Cables run up an open channel in the back of a robot's cast arm. One stretch needs a cover that also carries two rubber cable holders. Zero is the channel's centre line, at the lowest pair of screws.

- Channel: 130 mm wide and 38 deep, in a flat back.
- Six M6 threads, 12 mm deep, at 78 mm either side, at heights 0, 142 and 285.
- Cable holders: 132 × 39 mm and 20 thick, centred at heights 20 and 270. They stand 1 mm proud of the channel until the cover presses them in.
- The cover must come off with the holders on it, without tools other than a key.
- Knocks from hoses; coolant splashes. 400 a year.

The only steady load is the push of two rubber blocks, each squeezed by 1 mm. They sit 15 to 20 mm from the top and bottom rows of screws, so that push stays close to the screws. Between the left and right screws the sheet may bow a little, and the rubber follows it. A flat plate of 1.9 mm mild steel is enough, laser-cut, without folds or ribs.

It measures 178 × 315 mm with 8 mm corners. That laps the channel by 24 mm on each side and leaves 11 mm or more from the screws' centres to the edge. The six holes are 6.6 mm.

The holders are bonded to the inside. I drill nothing for them, since screw heads on the outside would catch hoses and holes would let coolant in. Six screws free the cover and both holders together.

The part in build123d (millimetres):

```python
"""Arm cover. Y is up and the inside face is at Z = 0; the channel's centre line at the lowest pair of screws lies at X = 25, Y = 400."""

import math
from collections import namedtuple
from build123d import *

X, Y, Z = Vector(1, 0, 0), Vector(0, 1, 0), Vector(0, 0, 1)
STOCK = 3  # on the machined faces of castings
LEAD = 0.8  # lead-in chamfers
CLEARANCE = {4: 4.5, 5: 5.5, 6: 6.6, 8: 9, 10: 11, 12: 13.5, 16: 17.5, 20: 22}
Facing = namedtuple("Facing", "at way d inner height", defaults=(0, STOCK))
Flat = namedtuple("Flat", "at way along length width height corner", defaults=(STOCK, 10))
Bore = namedtuple("Bore", "at way d depth inner fit", defaults=(0, True))
Spigot = namedtuple("Spigot", "at way d height outer")
BackFacing = namedtuple("BackFacing", "at way d inner height")
LineBore = namedtuple("LineBore", "at way d depth inner")  # too deep for an end mill: the boring head takes all of it
ClipGroove = namedtuple("ClipGroove", "at way d width inner")
Groove = namedtuple("Groove", "at way circles")  # for an O-ring that runs round these circles (u, v, radius), listed anticlockwise
Slot = namedtuple("Slot", "at way along width length depth")


def cos(angle):
    return math.cos(math.radians(angle))


def sin(angle):
    return math.sin(math.radians(angle))


def frame(at, way, along=None):
    """The plane at a point that looks along way; its x is along, or else the first axis that lies in it."""
    return Plane(Vector(at), x_dir=along or (Y if abs(Vector(way).X) > 0.9 else X), z_dir=way)


def corners(u, v):
    return [(u, v), (-u, v), (-u, -v), (u, -v)]


O_RING_GROOVE = (4, 2.4)
COVER_SHEET = 1.9
ARM_COVER = [(-114, 385, 8), (64, 385, 8), (64, 700, 8), (-114, 700, 8)]
ARM_COVER_SCREWS = [(y, z) for y in (-103, 53) for z in (400, 542, 685)]


def outline(plane, points):
    """A sketch through points (u, v) or (u, v, corner radius)."""
    with BuildSketch(plane) as sketch:
        Polygon(*[p[:2] for p in points], align=None)
        for u, v, radius in (p for p in points if len(p) > 2):
            fillet(sketch.vertices().sort_by_distance((u, v, 0))[0], radius)
    return sketch.sketch


def oblong(u, v, length, width, radius=0):
    return [(u + a, v + b, radius) if radius else (u + a, v + b) for a, b in corners(length / 2, width / 2)]


def prism(plane, points, height, edge=0, taper=0):
    """An outline extruded along its plane's normal; edge rounds both of its rims."""
    with BuildPart() as part:
        extrude(outline(plane, points), height, dir=plane.z_dir, taper=taper)
        if edge:
            rims = part.faces().sort_by(Axis(plane.origin, plane.z_dir))
            fillet(rims[0].edges() + rims[-1].edges(), edge)
    return part.part


def from_top(points, z0, z1, mode=Mode.ADD, **form):
    add(prism(Plane.XY.offset(z0), points, z1 - z0, **form), mode=mode)


def round_body(profile):
    with BuildPart() as part:
        revolve(outline(Plane.XZ, profile), Axis.Z)
    return part.part


def turned(profile, at=(0, 0, 0), way=Z, mode=Mode.ADD):
    """A profile of (radius, height) revolved about way, at one point or at each of a list."""
    with Locations(*[frame(p, way) for p in (at if isinstance(at, list) else [at])]):
        add(round_body(profile), mode=mode)


def boss(at, way, d, start, end, edge=0, mode=Mode.ADD):
    rim = [(d / 2, z, edge) if edge else (d / 2, z) for z in (start, end)]
    turned([(0, start), *rim, (0, end)], at, way, mode)


def hollow(at, way, d, start, end, edge=0):
    boss(at, way, d, start, end, edge, Mode.SUBTRACT)


def band(inner, outer, z0, z1):
    return [(inner / 2, z0), (outer / 2, z0), (outer / 2, z1), (inner / 2, z1)]


def belt_arcs(circles, grow=0):
    """Where a belt round the circles lies on each of them: start, middle and end, and the radius."""
    leave = [math.degrees(math.atan2(q - v, p - u) - math.acos((r - s) / math.hypot(p - u, q - v)))
             for (u, v, r), (p, q, s) in zip(circles, circles[1:] + circles[:1])]
    spans = [(a, (b - a) % 360) for a, b in zip(leave[-1:] + leave, leave)]
    return [([Vector(u + (r + grow) * cos(a + t * turn), v + (r + grow) * sin(a + t * turn)) for t in (0, 0.5, 1)], r + grow)
            for (u, v, r), (a, turn) in zip(circles, spans)]


def belt(circles, grow=0):
    if len(circles) == 1:
        return Wire.make_circle(circles[0][2] + grow, Plane(circles[0][:2]))
    arcs = [points for points, _ in belt_arcs(circles, grow)]
    return Wire([edge for a, b in zip(arcs, arcs[1:] + arcs[:1]) for edge in (Edge.make_three_point_arc(*a), Edge.make_line(a[2], b[0]))])


def machine(cuts):
    """Takes a table of cuts out of the part that is being built."""
    for cut in cuts:
        if isinstance(cut, Flat):
            add(prism(frame(cut.at, cut.way, cut.along), oblong(0, 0, cut.length, cut.width, cut.corner), cut.height), mode=Mode.SUBTRACT)
            continue
        if isinstance(cut, Slot):
            with BuildSketch(frame(cut.at, cut.way, cut.along)) as slot:
                SlotOverall(cut.length, cut.width)
            extrude(slot.sketch, cut.depth, dir=-cut.way, mode=Mode.SUBTRACT)
            continue
        if isinstance(cut, Groove):
            outer, inner = (frame(cut.at, cut.way) * Face(belt(cut.circles, s * O_RING_GROOVE[0] / 2)) for s in (1, -1))
            extrude(outer - inner, O_RING_GROOVE[1], dir=-cut.way, mode=Mode.SUBTRACT)
            continue
        if isinstance(cut, Facing):
            profile = band(0, cut.d, 0, cut.height)
        elif isinstance(cut, BackFacing):
            profile = band(cut.inner, cut.d, -cut.height, 0)
        elif isinstance(cut, LineBore):
            profile = band(0, cut.d, -cut.depth, 0)
        elif isinstance(cut, ClipGroove):
            profile = band(0, cut.d, 0, cut.width)
        elif isinstance(cut, Spigot):
            r, top = cut.d / 2, cut.height
            profile = [(r, 0), (cut.outer / 2, 0), (cut.outer / 2, top), (r - LEAD, top), (r, top - LEAD)]
        elif isinstance(cut, Bore):
            r = cut.d / 2
            profile = [(0, -cut.depth), (r, -cut.depth), *([(r, -LEAD), (r + LEAD, 0)] if cut.fit else [(r, 0)]), (0, 0)]
        else:
            steps = [(cut.d, cut.depth)] * (cut.depth > cut.tap) + [(cut.thread, cut.tap)] * bool(cut.thread) + [(cut.sink, cut.sunk)] * bool(cut.sink)
            tops = [-depth for _, depth in steps[1:]] + [STOCK if cut.sink else 0]
            profile = [(0, -cut.depth), *[(d / 2, z) for (d, depth), top in zip(steps, tops) for z in (-depth, top)], (0, tops[-1])]
        turned(profile, cut.at, cut.way, Mode.SUBTRACT)


Plate = namedtuple("Plate", "thickness outline windows holes cuts", defaults=([], [], []))


def screw_holes(places, size):
    return [(u, v, CLEARANCE[size]) for u, v in places]


ARM_COVER_PLATE = Plate(COVER_SHEET, [(-y, z, r) for y, z, r in ARM_COVER], holes=screw_holes([(-y, z) for y, z in ARM_COVER_SCREWS], 6))
plate = ARM_COVER_PLATE

with BuildPart() as piece:
    from_top(plate.outline, 0, plate.thickness)
    for window in plate.windows:
        from_top(window, 0, plate.thickness, Mode.SUBTRACT)
    for u, v, d in plate.holes:
        hollow((u, v, 0), Z, d, 0, plate.thickness)
    machine(plate.cuts)

result = piece.part
```
